On a robot car's deck, a small camera turns on a ball that must hang over a battery box. Something has to carry that ball. Datum: the deck's top, at the fixing hole.

- Deck: 3 mm plastic with a 3.4 mm hole, reachable from both sides; 20 mm free below the top face.
- Battery box: its upright side is 3.5 mm from the hole's axis, its top 20.5 mm up. It slides out sideways under the camera.
- Ball: 7 mm steel with a blind M3 thread 4 mm deep. Its centre is 24 mm out over the box and 33.7 mm up, and the thread must point back along a line that rises 20 degrees toward the ball.
- Pupils push the camera with up to 6 N, at worst down on its edge, 32 mm beyond the ball.
- The direction over the box is set at assembly.
- 2,000 a year.

A single bent rod does this with no tooling to speak of: 3 mm stainless 304, threaded M3 at both ends and bent once. A moulded arm as slim would flex when pupils aim the camera.

The rod stands upright past the box, then turns over it at a knee 25 mm above the deck, with a 6 mm bend radius. It stays vertical until just above the box's top, and from there rises at 20 degrees to the ball. The box slides out freely below.

The foot reaches 9 mm under the deck's top, enough for washer and lock nut. A second nut clamps from above, so the rod can be turned to its direction before tightening.

The weakest section is the thread just above that nut, 2.39 mm at its root. With 6 N on the camera's far edge, 24 + 32 = 56 mm out, bending stress is 6 x 56 / 1.34 = 250 MPa. Annealed 304 yields at about 200 MPa, so the rod must be bought cold-drawn.

CAD program (build123d, mm):

```python
"""Camera stalk."""

import functools
from math import cos, radians, sin, sqrt
from build123d import *

BALL_D = 7
BALL_THREAD = 4
STALK_D = 3
STALK_H, STALK_REACH, STALK_RISE, STALK_BEND = 25, 25.5, 20, 6  # from the deck to its knee, on to the ball's middle, at this slope; radius
STALK_TAIL = 9


def polar(r, angle):
    return r * cos(angle), r * sin(angle)


def stalk_arm():
    """From the stalk's knee to its tip, which is screwed to the floor of the ball's hole."""
    return STALK_REACH - sqrt(BALL_D ** 2 - STALK_D ** 2) / 2 + BALL_THREAD


@functools.cache
def make_camera_stalk():
    """Stands on z, with the deck's top at z = 0, and bends toward -y; M3 at both ends"""
    reach, rise = polar(stalk_arm(), radians(STALK_RISE))
    with BuildPart() as stalk:
        with BuildLine(Plane.YZ) as path:
            FilletPolyline((0, -STALK_TAIL), (0, STALK_H), (-reach, STALK_H + rise), radius=STALK_BEND)
        with BuildSketch(Plane.XY.offset(-STALK_TAIL)):
            Circle(STALK_D / 2)
        sweep(path=path.line)
    return stalk.part


result = make_camera_stalk()
```
